This door closes a rain-tight cabinet on a pole, 1,000 a year. Fitters open it by hand.

Heights count from the cabinet's bottom edge, and distances forward from its front face (mm).
- The cabinet is 300 wide. The opening is 264 wide and runs up to 348. The header above it and the floor's lip below it lie 1.2 behind the front face. The roof's drip lip hangs at 373, 30 forward.
- A hollow foam seal, 22 high when free, is bonded inside the door. It runs 6 to 19 in from the cabinet's sides and bottom edge and 349 to 362 up across the top, should be squeezed by a third, and pushes back with about 60 N.
- The battery pack stands 7 forward of the front face.
- Hinge leaves lie on the left side: M4 screws 7.75 forward, at 52, 82, 287 and 317 up.
- Latch keepers lie on the right side: M3 screws 7.25 forward, at 66.5, 75.5, 292.5 and 301.5 up.

Expect rain, sun and -35 to 65 °C.

The seal sets the depth. Squeezed by a third, 22 mm becomes nearly 15 mm, so the door's outer face lies 16 mm ahead of the cabinet and its inner face 14.8 mm. That also clears the battery pack by about 8 mm. The header and the floor's lip lie 1.2 mm further back, so there the seal is squeezed by only 6 mm, or 27 %, which misses the third. A painted strip of 1.2 mm sheet, 264 mm long, must be bonded to the front of each, between the door posts, to bring them flush: the squeeze there is then 7.2 mm, or 33 %, as at the posts.

I fold it as a shallow pan from 1.2 mm DC01 steel, 300 x 368 mm. A flat sheet would bow between the two latches under the seal's push, while the 14.5 mm flanges stiffen all four edges. They stop 1.5 mm short of the cabinet.

The same flanges carry the fittings. At full cabinet width they lie flush with its sides, so hinge leaves and keepers sit flat. Hinge holes are 5.4 mm for pressed-in nuts, and keeper holes 3.4 mm for screws from inside. All are cut before bending.

The top edge ends about 5 mm below the roof's lip. The corners are left open, with reliefs for the bends, because the seal runs inside them.

The part in CadQuery (millimetres):

```python
"""Door. The middle of its outer face is the origin; x runs toward the hinges, y up and z toward the cabinet.

The constants count heights from the plinth under the pole, and depths from the pole's axis, negative toward the front.
"""

import cadquery as cq

EDGE_BREAK = 0.3
CAB_W, CAB_T, CAB_Z = 300, 1.2, 538
CAB_FRONT = -198
DOOR_FRONT, DOOR_GAP, DOOR_TOP = -214, 1.5, 906
LATCH_LEVELS = (835, 609)
LATCH_Y = -168
KEEPER_R = 42
KEEPER_BACK = 32.5
KEEPER_PITCH = 9
HINGE_LEVELS, HINGE_PITCH, HINGE_REACH = (840, 605), 30, (7, 11)
CLEAR = {3: 3.4, 4: 4.5, 5: 5.5, 6: 6.6, 8: 9, 10: 11}
CLINCH_HOLE = 5.4
RELIEF = 0.3


def channel(width, length, leg, t):
    """A U-shaped channel along y with its outer face on z = 0 and its rims broken; sizes are outside."""
    inside = (
        cq.Workplane("XY", origin=(0, 0, t))
        .box(width - 2 * t, length, leg, centered=(True, True, False))
        .edges("|Y and <Z")
        .fillet(t)
    )
    return (
        cq.Workplane("XY")
        .box(width, length, leg, centered=(True, True, False))
        .edges("|Y and <Z")
        .fillet(2 * t)
        .cut(inside)
        .faces("|Y or >Z")
        .edges()
        .filter(lambda edge: abs(edge.Length() - t) > 0.001)
        .chamfer(EDGE_BREAK)
    )


DOOR_H, DOOR_DEPTH = DOOR_TOP - CAB_Z, CAB_FRONT - DOOR_GAP - DOOR_FRONT
HINGE_Y = CAB_FRONT - DOOR_GAP / 2
KEEPER_SCREW_Y = -(KEEPER_R + KEEPER_BACK) / 2
KEEPER_SCREWS = [(LATCH_Y + KEEPER_SCREW_Y, z + k * KEEPER_PITCH / 2) for z in LATCH_LEVELS for k in (-1, 1)]
HINGE_SCREW_ZS = [z + k * HINGE_PITCH / 2 for z in HINGE_LEVELS for k in (-1, 1)]

# The flanges stop short of the bends beside them, which leaves the corners open.
corner = 2 * CAB_T + RELIEF
sides = channel(CAB_W, DOOR_H - 2 * corner, DOOR_DEPTH, CAB_T)
ends = channel(DOOR_H, CAB_W - 2 * corner, DOOR_DEPTH, CAB_T).rotate((0, 0, 0), (0, 0, 1), 90)

middle = CAB_Z + DOOR_H / 2
hinge_holes = (
    cq.Workplane("YZ")
    .pushPoints([(z - middle, HINGE_Y - HINGE_REACH[0] - DOOR_FRONT) for z in HINGE_SCREW_ZS])
    .circle(CLINCH_HOLE / 2)
    .extrude(CAB_W)
)
keeper_holes = (
    cq.Workplane("YZ")
    .pushPoints([(z - middle, y - DOOR_FRONT) for y, z in KEEPER_SCREWS])
    .circle(CLEAR[3] / 2)
    .extrude(-CAB_W)
)

result = sides.union(ends).cut(hinge_holes).cut(keeper_holes)
```
